- Bottom section of a robot gripper's body. It carries the gripper (0.93 kg, plus 0.5 kg of load) on the arm's adapter and closes the motor space.
- Datum: centre of the mounting face, z up. The housing above, 52 (x) x 45 mm with 3 mm corner bevels, joins at z = 20.
- Adapter: four M4, 8 deep, on 35 (x) x 32; two 4 mm locating pins at (0, ±18.5), holes 5 deep.
- Four M4 x 90 cap screws pass up at (±9.5, ±17.5) into threads from z = 85 to 95.5. Their heads must not stand proud.
- Two 3 mm dowels stand 4 mm out of the housing at (-2, ±19.5).
- Motor, 32 mm across, ends at z = 10; its encoder, 21 mm across, at z = 4. Their leads leave upward on the -x side.
- A side cover on x = -26 needs two M2 threads at y = ±14.5, z = 13.5.
- Dry, 5 to 55 °C. 400 a year.

Nearly everything here is position: screws, pins and dowels around a motor that almost fills the section. A block of 6061-T6, milled in three set-ups and anodised, gives that without tooling.

The motor hangs in a 33 mm cavity, 0.5 mm clear all round. The cavity stops at z = 6.5, because the tie screws' head seats reach under its edge: at 4.2 mm deep they sink the 4 mm heads and leave 2.3 mm of metal above. Only a channel 23 mm wide goes deeper, to a 3 mm floor, which clears the encoder by 1 mm and gives the leads their way out. On the -x side the wall is open above z = 12, so the leads turn up into the housing without a drilled passage.

The dowel holes are 0.03 mm over size. The dowels stay pressed in the housing, and the base slides off for service.

The part in FreeCAD (millimetres):

```python
"""Base."""

import FreeCAD as App
import Part
from FreeCAD import Vector

BODY_X, BODY_Y, BEVEL = 52, 45, 3
SIDE = BODY_X / 2
BASE_TOP = 20
LEAD_IN = 0.3  # chamfer of seams and hole mouths
FOOT_PATTERN = (35, 32)  # bottom mounting face, 4 x M4 x 8
FOOT_DOWEL_D, FOOT_DOWEL_Y, FOOT_DOWEL_DEPTH = 4, 18.5, 5  # two H7 holes locate the gripper on its adapter
MOUNT_DEPTH = 8
TIE_X = 9.5
TIE_Y = 17.5
TIE_SEAT = 4.2
DOWEL_X, DOWEL_Y, DOWEL_D, DOWEL_LENGTH = -2, 19.5, 3, 8  # off centre: the sections fit one way only
MOTOR_D = 32
CAVITY_D = MOTOR_D + 1
CAVITY_Z = 6.5
CHANNEL_W, CHANNEL_X, CHANNEL_Z, CHANNEL_SILL = 23, 47, 3, 12  # wire way in the base
COVER_Z = 47
COVER_PATTERN = (29, 67)
PITCH = {2: 0.4, 2.5: 0.45, 3: 0.5, 4: 0.7, 5: 0.8, 6: 1}
DRILL_POINT = 0.3  # height of a 118 degree point, in diameters
UP = Vector(0, 0, 1)
DOWN = Vector(0, 0, -1)
RIGHT = Vector(1, 0, 0)


class Holes:
    def __init__(self, kind, d, depth, at, way, through=False, mouth=LEAD_IN):
        self.kind, self.d, self.depth = kind, d, depth
        self.at, self.way = at, way
        self.through, self.mouth = through, mouth


def corners(a, b):
    return [(-a, -b), (a, -b), (a, b), (-a, b)]


def at_height(points, z):
    return [Vector(x, y, z) for x, y in points]


TIES = corners(TIE_X, TIE_Y)
LOWER_DOWELS = [Vector(DOWEL_X, y, BASE_TOP) for y in (-DOWEL_Y, DOWEL_Y)]
COVER_SCREWS = [(y, COVER_Z + z) for y, z in corners(COVER_PATTERN[0] / 2, COVER_PATTERN[1] / 2)]
DOWEL_DEPTH, DOWEL_SLIP = DOWEL_LENGTH / 2 + 0.5, DOWEL_D + 0.03
BASE_MOUNTS = Holes("tap", 4, MOUNT_DEPTH, at_height(corners(FOOT_PATTERN[0] / 2, FOOT_PATTERN[1] / 2), 0), UP)
FOOT_DOWELS = Holes("ream", FOOT_DOWEL_D, FOOT_DOWEL_DEPTH, [Vector(0, y, 0) for y in (-FOOT_DOWEL_Y, FOOT_DOWEL_Y)], UP)
BASE_TIES = Holes("drill", 4.5, BASE_TOP, at_height(TIES, BASE_TOP), DOWN, True)
BASE_TIE_SEATS = Holes("flat", 7.5, TIE_SEAT, at_height(TIES, 0), UP)
BASE_DOWELS = Holes("ream", DOWEL_SLIP, DOWEL_DEPTH, LOWER_DOWELS, DOWN)
COVER_TAPS = Holes("tap", 2, 4.5, [Vector(-SIDE, y, z) for y, z in COVER_SCREWS[:2]], RIGHT, mouth=0.1)


def pilot(holes):
    """Size and full depth of the drill that goes ahead of a tap or reamer."""
    if holes.kind == "tap":
        pitch = PITCH[holes.d]
        return round(holes.d - pitch, 2), holes.depth + 3 * pitch
    if holes.kind == "ream":
        return round(holes.d - 0.2, 1), holes.depth + 0.6
    return holes.d, holes.depth


def drill(part, *sets):
    """Cuts each set of holes, with mouth chamfer and drill point, from the part."""
    for holes in sets:
        r, (core, deep) = holes.d / 2, pilot(holes)
        section = [(0, 0), (r + holes.mouth, 0), (r, holes.mouth), (r, holes.depth)]
        if holes.through or holes.kind == "flat":
            section += [(0, holes.depth)]
        else:
            section += [(core / 2, holes.depth), (core / 2, deep), (0, deep + DRILL_POINT * core)]
        tool = half_section(section).revolve(Vector(0, 0, 0), UP, 360)
        for mouth in holes.at:
            place = App.Placement(mouth, App.Rotation(UP, holes.way))
            part = part.cut(tool.transformed(place.toMatrix()))
    return part


def half_section(points):
    """A turned section through (radius, z) points."""
    points = [Vector(r, 0, z) for r, z in points]
    return Part.Face(Part.makePolygon(points + points[:1]))


def panel(z, u, v, r):
    """A rectangle with round corners, BASE_TOP high; u and v are each a centred width or a (from, to) pair."""
    (u0, u1), (v0, v1) = (s if isinstance(s, tuple) else (-s / 2, s / 2) for s in (u, v))
    block = Part.makeBox(u1 - u0, v1 - v0, BASE_TOP, Vector(u0, v0, z))
    upright = [e for e in block.Edges if abs(e.CenterOfMass.z - z - BASE_TOP / 2) < 1e-6]
    return block.makeFillet(r, upright)


def body_section(z):
    x, y = BODY_X / 2, BODY_Y / 2
    points = at_height(
        [
            (-x + BEVEL, -y), (x - BEVEL, -y), (x, -y + BEVEL), (x, y - BEVEL),
            (x - BEVEL, y), (-x + BEVEL, y), (-x, y - BEVEL), (-x, -y + BEVEL),
        ],
        z,
    )
    return Part.Face(Part.makePolygon(points + points[:1]))


RUN_OUT = 8
BASE_CAVITY = Part.makeCylinder(CAVITY_D / 2, BASE_TOP, Vector(0, 0, CAVITY_Z))
BASE_CHANNEL = panel(CHANNEL_Z, CHANNEL_X, CHANNEL_W, 7)
BASE_WINDOW = panel(CHANNEL_SILL, (-SIDE - RUN_OUT, -10), CHANNEL_W, 7)

base = body_section(0).extrude(UP * BASE_TOP)
rims = [e for e in base.Edges if abs(e.Vertexes[0].Z - e.Vertexes[-1].Z) < 1e-6]
base = base.makeChamfer(LEAD_IN, rims)
for pocket in (BASE_CAVITY, BASE_CHANNEL, BASE_WINDOW):
    base = base.cut(pocket)
base = drill(base, BASE_MOUNTS, FOOT_DOWELS, BASE_TIES, BASE_TIE_SEATS, BASE_DOWELS, COVER_TAPS)

result = base.removeSplitter()
Part.show(result)
```
